- 400 a year.
- Keeps a hand-turned lock knob from falling off a drone's arm when it is unscrewed.
- Lies on the flat underside of a hinge cheek. Datum: knob axis, x outward along the arm, mm.
- Knob: head 22 across, then a neck 7 across and 7 long, then an M10 thread and a cone. It is one piece, so the retainer must go on past the thread.
- With the knob tight, its head stands 2.5 off the cheek. It must back out 4.5 and then stop.
- Cheek threads: M3 at x ±15.5. An M4 ball plunger stands through at x 8.3.
- Cheek half-width: 18 near the knob, narrowing to 11 at x 29.
- Load: a hard twist of the fingers against the stop, about 250 N outward.
- Rain and dirt.

A keyhole solves the fitting problem. The thread passes a 10.6 mm round hole, then the plate slides 6 mm sideways until a 7.6 mm slot embraces the neck. Two M3 screws fix it there, and the M10 thread can no longer come through: it overlaps the slot by 1.2 mm on each side.

The gap under the head is 2.5 mm, so 2 mm sheet leaves 0.5 mm free when the knob is tight.

Held at screws 31 mm apart, the plate bends under 250 N to about 250 × 31 / 4 / 10.9 = 178 MPa. Stainless 304 yields at roughly 210, so it stands this without much to spare. It also needs no coating where the knob rubs.

The outline is 38 × 24 mm with 8 mm corners, which keeps it inside the narrowing cheek. A 4.5 mm hole clears the plunger. Every feature is a plain cut through, so the laser makes the whole piece.

CAD program (build123d, mm):

```python
"""Knob retainer. The knob's thread passes the wide end of the keyhole."""

from build123d import *

M3_HOLE = 3.4
M4_HOLE = 4.5
PRINT_GAP = 0.3
LOCK_THREAD = 10
KNOB_NECK = 7
RETAINER = (38, 24, 2)  # a keyhole plate round the knob's neck keeps it on the craft
RETAINER_SCREW_X, KEYHOLE_X = 15.5, -6
DETENT_R = 8.3
RETAINER_SCREWS = [(side * RETAINER_SCREW_X, 0) for side in (-1, 1)]

with BuildPart() as plate:
    with BuildSketch():
        RectangleRounded(*RETAINER[:2], 8)
        with Locations((KEYHOLE_X, 0)):
            Circle(LOCK_THREAD / 2 + PRINT_GAP, mode=Mode.SUBTRACT)
        SlotCenterPoint((KEYHOLE_X / 2, 0), (0, 0), KNOB_NECK + 2 * PRINT_GAP, mode=Mode.SUBTRACT)
        for places, d in ((RETAINER_SCREWS, M3_HOLE), ([(DETENT_R, 0)], M4_HOLE)):
            with Locations(*places):
                Circle(d / 2, mode=Mode.SUBTRACT)
    extrude(amount=RETAINER[2])

result = plate.part
```
